This block holds the stop bolt above one end of a cylinder's tube. Heights are from the tube's base, x from its centreline.

The tube's top is at 38.5, flat from x = 17 to 20. Two clamps hook under its edges; M5 screws at x ±24.5, 10 mm apart along the tube, pull them up. Your block must also push them inward: their outer top edges are bevelled at 45°, from x = 30, height 35.6 to x = 27.7, height 37.9.

The stop bolt is M8 x 1, at x = -6, height 47, and takes blows of about 5.5 kN. A shock absorber, M10 x 1, may be fitted at x = 6.5. A locking plate goes on the outer face with M5 screws at x ±16.7.

At full stroke there are 25 mm between the slider and the cylinder's head, and a 4 mm nut needs part of that. The head's face, 53 wide with a recess 22.6 wide in its middle, reaches up to 39 and backs your block and the clamps. Height is limited to 60, width to 70. 20,000 a year.

A plain block with holes from two sides is quickest milled from flat bar, and 6061-T6 holds threads well. It is 20 mm long, which leaves 5 mm for the 4 mm nut, and 60 mm wide, with its top at 53.5.

Skirts 2.6 mm deep hang down at both sides. Their 45° inner faces meet the clamps' bevels, so the screws that lift the clamps also wedge them in against the tube.

The blow acts 8.5 mm above the tube's top and tries to tip the block: 5,500 x 8.5 = 47 N m. The two screws nearer the slider hold this over 15 mm, which takes about 3.1 kN on the tube's edges. The 45° faces pass only about half of the screws' pull to the tube and the rest back into the skirts, so the two must pull with about 6.2 kN, or 3.1 kN each. M5 screws of class 8.8, tightened to 6 kN each, can take that.

The blow also pushes the block along the tube. Four screws at 6 kN press it on the tube's top with 12 kN and on the clamps' bevels with 17 kN. At a friction of 0.15 that holds about 4.3 kN. The head takes the other 1.2 kN where it stands 0.5 mm above the block's underside. The bolt is 6 mm off the middle, so nearly all of this can fall on the bolt's side of the recess, on about 7.5 mm², at 160 MPa, which cast A356 can bear if it is heat-treated to T6. So the block must be set against the head.

The skirts as drawn are too weak for screws at 6 kN. The two screws of each clamp push its skirt outward with 6 kN and upward with 6 kN. The outward push acts about 1.6 mm below the skirt's root, which is 2.9 mm thick and 20 mm long: 9.6 N m, or 340 MPa in bending, and the upward push adds 100 MPa. 6061-T6 yields at about 275 MPa. The block must be made 66 mm wide, with the 3 mm more at each side on the outside of the skirts and the 45° faces left where they are. The roots are then 5.9 mm thick and the stress stays below 140 MPa.

The M8 x 1 and M10 x 1 threads run right through, so bolt and absorber can be set over the whole length. The clamp screws' heads are sunk below the top.

CAD program (build123d, mm):

```python
"""Adjuster holder."""

import math
from typing import NamedTuple
from build123d import *

Y = (0, 1, 0)
NEG_Y = (0, -1, 0)
NEG_Z = (0, 0, -1)
SIDES = (1, -1)


class Thread(NamedTuple):
    d: float
    pitch: float
    drill: float


M5 = Thread(5, 0.8, 4.2)
M8_FINE = Thread(8, 1, 7)
M10_FINE = Thread(10, 1, 9)


class Bore(NamedTuple):
    """A hole from its mouth along a direction; sink is the diameter of a 90 degree lead-in."""

    at: tuple
    along: tuple
    d: float
    depth: float
    sink: float = 0
    flat: bool = False
    thread: Thread = None
    thread_depth: float = 0
    reamed: bool = False


def tapped(at, along, thread, thread_depth, depth, sink=0, flat=False):
    return Bore(at, along, thread.drill, depth, sink, flat, thread, thread_depth)


TUBE_H = 38.5
KEY_Z = 47
STOPPER_X = 6
HOLDER_W, HOLDER_L, HOLDER_TOP, SKIRT, SKIRT_LAND, EDGE = 60, 20, 53.5, 2.6, 0.3, 0.3
CLAMP_SCREW_X, CLAMP_SCREW_Y, CLAMP_SEAT_D, CLAMP_SEAT_Z, M5_CLEAR = 24.5, 5, 9.2, 48.2, 5.5
BOLT_X, BOLT_Z, ABSORBER_X, LOCK_SCREW_X = -STOPPER_X, KEY_Z, 6.5, 16.7
CLAMP_SCREWS = [(s * CLAMP_SCREW_X, t * CLAMP_SCREW_Y) for s in SIDES for t in SIDES]
HOLDER_HOLES = {
    "top": [
        *[Bore((x, y, HOLDER_TOP), NEG_Z, CLAMP_SEAT_D, HOLDER_TOP - CLAMP_SEAT_Z, flat=True) for x, y in CLAMP_SCREWS],
        *[Bore((x, y, HOLDER_TOP), NEG_Z, M5_CLEAR, HOLDER_TOP - TUBE_H + 0.5) for x, y in CLAMP_SCREWS],
    ],
    "face": [
        tapped((x, -HOLDER_L / 2, BOLT_Z), Y, thread, HOLDER_L + 2 * thread.pitch, HOLDER_L + 4, sink=sink)
        for x, thread, sink in ((BOLT_X, M8_FINE, 9), (ABSORBER_X, M10_FINE, 11.4), (LOCK_SCREW_X, M5, 7), (-LOCK_SCREW_X, M5, 7))  # M10 x 1 takes a shock absorber
    ],
}


def outline(corners):
    """A closed outline through (u, v) or (u, v, corner radius)."""
    with BuildSketch() as sketch:
        Polygon(*[corner[:2] for corner in corners], align=None)
        for u, v, radius in (corner for corner in corners if len(corner) == 3):
            fillet(sketch.vertices().sort_by_distance((u, v, 0))[0], radius)
    return sketch.sketch


def both_sides(half):
    return [*half, *[(-corner[0], *corner[1:]) for corner in reversed(half)]]


def across(y):
    """The plane across the tube at y: x to the right, z up, its normal toward -y."""
    return Plane.XZ.offset(-y)


def drill(bores):
    for bore in bores:
        r, mouth = bore.d / 2, (bore.thread.d if bore.thread else bore.d) / 2
        corners = [(0, 0), (bore.sink / 2, 0), (mouth, bore.sink / 2 - mouth)] if bore.sink else [(0, 0), (mouth, 0)]
        if bore.thread:
            corners += [(mouth, bore.thread_depth), (r, bore.thread_depth)]
        corners += [(r, bore.depth), (0, bore.depth + (0 if bore.flat else r / math.tan(math.radians(59))))]
        mouth_plane = Plane(bore.at, z_dir=bore.along)
        revolve(mouth_plane * (Plane.XZ * outline(corners)), Axis(bore.at, bore.along), mode=Mode.SUBTRACT)


def holder_section():
    side = HOLDER_W / 2
    return outline(both_sides([(side - SKIRT - SKIRT_LAND, TUBE_H), (side - SKIRT_LAND, TUBE_H - SKIRT), (side, TUBE_H - SKIRT), (side, HOLDER_TOP - EDGE), (side - EDGE, HOLDER_TOP)]))


with BuildPart() as holder:
    extrude(across(HOLDER_L / 2) * holder_section(), HOLDER_L, dir=NEG_Y)
    for bores in HOLDER_HOLES.values():
        drill(bores)

result = holder.part
```
